Owners lift a pool-cleaning robot out of the water by a U-shaped handle on its roof. The handle is hollow, must stay dry inside, and is joined from an upper and a lower half. Design the lower half. Datum: the seam plane, midway between the feet.

- Upper half: half of a 19 mm round bar with a 13 mm bore. Its feet are centred 52 mm to each side, the legs close in by 8°, and the crossbar lies 63 mm behind, with bends of 24 mm radius. Along the bore its seam has a rebate 1.6 mm wide and 1.3 mm deep.
- Shell: a round trough under each foot. Two 3.5 x 13 mm tapping screws come up through it, 1 and 14 mm behind the foot's centre, with their heads seated 13 mm below the seam.
- Load: 120 N upward on the crossbar.
- Sun and pool water; 30,000 a year.

The half follows the upper one: a half tube with a 3 mm wall, moulded in ASA for the sun. As a half, it comes out of a plain two-plate mould.

Watertightness settles the seam. A tongue 1.4 mm wide and 1.3 mm high fits the rebate with 0.1 mm to spare on its outer side. On it runs a ridge 0.4 mm high with an 80° edge. An ultrasonic horn melts the ridge all the way round, until the outer lands meet.

The screws must not open a leak either. Each has a 7.4 mm boss whose 2.9 mm hole ends 2 mm below the boss's top, so it is blind. The screw reaches 9.5 mm into the handle.

Each leg lifts 60 N. It levers about its toe, 72 mm from the crossbar, and the rear screw takes about 150 N. Just behind that screw the welded tube sees 60 × 49 / 526 = 5.6 N/mm², which is low for ASA.

CAD program (FreeCAD, mm):

```python
"""Handle bottom."""

import math
import FreeCAD as App
import Part
from FreeCAD import Vector

DRAFT = 0.6  # degrees, on ribs and in bores
LARGE_PILOT = 2.8
LARGE_BOSS = 7.4
HANDLE_Y = 52
HANDLE_TOE = 8
HANDLE_L, HANDLE_BEND, HANDLE_R, HANDLE_WALL = 63, 24, 9.5, 3
HANDLE_SCREWS_X = (-1, -14)
TONGUE_W, TONGUE_H, WELD_RIDGE = 1.5, 1.3, 0.4  # the step of the seam, and the energy director that melts away in it
HANDLE_FEET = [App.Placement(Vector(0, side * HANDLE_Y, 0), App.Rotation(Vector(0, 0, 1), side * HANDLE_TOE)) for side in (1, -1)]
HANDLE_TANGENT = HANDLE_BEND * math.tan(math.radians(45 - HANDLE_TOE / 2))
HANDLE_LEG = HANDLE_L / math.cos(math.radians(HANDLE_TOE)) - HANDLE_TANGENT
HANDLE_BAR_Y = HANDLE_Y - HANDLE_L * math.tan(math.radians(HANDLE_TOE)) - HANDLE_TANGENT


def lean(height, draft=DRAFT):
    return abs(height) * math.tan(math.radians(draft))


def polar(r, angle):
    return r * math.cos(math.radians(angle)), r * math.sin(math.radians(angle))


def peg(x, y, d, z0, z1):
    """A round boss or core pin of diameter d at z0, drawn up to z1 and narrowing by the draft."""
    return Part.makeCone(d / 2, d / 2 - lean(z1 - z0), z1 - z0, Vector(x, y, z0))


def handle_outline(r, z=0):
    """The handle seen from above, r each side of its centre line, with round ends."""
    foot = HANDLE_FEET[0]

    def flip(p):
        return Vector(p.x, -p.y, p.z)

    def side_points(offset):
        dx, dy = polar(HANDLE_BEND + offset, 135 + HANDLE_TOE / 2)
        points = [
            foot.multVec(Vector(0, offset, z)),
            foot.multVec(Vector(-HANDLE_LEG, offset, z)),
            Vector(HANDLE_BEND - HANDLE_L + dx, HANDLE_BAR_Y + dy, z),
            Vector(-HANDLE_L - offset, HANDLE_BAR_Y, z),
        ]
        return points + [flip(p) for p in reversed(points)]

    def side_edges(p):
        return [
            Part.LineSegment(p[0], p[1]).toShape(),
            Part.Arc(p[1], p[2], p[3]).toShape(),
            Part.LineSegment(p[3], p[4]).toShape(),
            Part.Arc(p[4], p[5], p[6]).toShape(),
            Part.LineSegment(p[6], p[7]).toShape(),
        ]

    outer = side_points(r)
    inner = side_points(-r)[::-1]
    tip = foot.multVec(Vector(r, 0, z))
    edges = side_edges(outer)
    edges.append(Part.Arc(outer[-1], flip(tip), inner[0]).toShape())
    edges += side_edges(inner)
    edges.append(Part.Arc(inner[-1], tip, outer[0]).toShape())
    return Part.Wire(edges)


def half_leg(r, length):
    """The lower half of a round bar along -X, with a ball end about the origin."""
    tip = Vector(*polar(r, 45), 0)
    a, b, c, d = Vector(r, 0, 0), Vector(0, r, 0), Vector(-length, r, 0), Vector(-length, 0, 0)
    section = Part.Wire([
        Part.Arc(a, tip, b).toShape(),
        Part.LineSegment(b, c).toShape(),
        Part.LineSegment(c, d).toShape(),
        Part.LineSegment(d, a).toShape(),
    ])
    return Part.Face(section).revolve(Vector(0, 0, 0), Vector(-1, 0, 0), 180)


def half_handle(r):
    """The solid lower half of the handle, of radius r."""
    a = Vector(-HANDLE_L + r, HANDLE_BAR_Y, 0)
    b = Vector(-HANDLE_L, HANDLE_BAR_Y, -r)
    c = Vector(-HANDLE_L - r, HANDLE_BAR_Y, 0)
    section = Part.Face(Part.Wire([Part.Arc(a, b, c).toShape(), Part.LineSegment(c, a).toShape()]))
    bar = section.extrude(Vector(0, -2 * HANDLE_BAR_Y, 0))
    bend = section.revolve(Vector(HANDLE_BEND - HANDLE_L, HANDLE_BAR_Y, 0), Vector(0, 0, -1), 90 - HANDLE_TOE)
    legs = [half_leg(r, HANDLE_LEG).transformed(foot.toMatrix()) for foot in HANDLE_FEET]
    return bar.multiFuse(legs + [bend, bend.mirror(Vector(0, 0, 0), Vector(0, 1, 0))]).removeSplitter()


def energy_director(r):
    """A ridge of 80 degrees all round the tongue: the horn melts it down until the halves' outer lands meet."""
    outer, inner = (
        Part.makeLoft([handle_outline(r + side * (0.4 - lean(rise, 40)), TONGUE_H + rise) for rise in (0, WELD_RIDGE)], True, True)
        for side in (1, -1)
    )
    return outer.cut(inner)


bore = HANDLE_R - HANDLE_WALL
bottom = half_handle(HANDLE_R).cut(half_handle(bore))

up = Vector(0, 0, TONGUE_H)
tongue = Part.Face(handle_outline(bore + TONGUE_W)).extrude(up).cut(Part.Face(handle_outline(bore + 0.1)).extrude(up))
bottom = bottom.fuse(tongue).removeSplitter()
bottom = bottom.fuse(energy_director(bore + TONGUE_W / 2)).removeSplitter()

for foot in HANDLE_FEET:  # blind screw bosses: the handle stays watertight
    for x in HANDLE_SCREWS_X:
        bottom = bottom.fuse(peg(x, 0, LARGE_BOSS, -bore - 0.6, 4.5).transformed(foot.toMatrix()))
        bottom = bottom.cut(peg(x, 0, LARGE_PILOT + 0.1, -HANDLE_R - 0.1, 2.5).transformed(foot.toMatrix()))

result = bottom.removeSplitter()
Part.show(result)
```
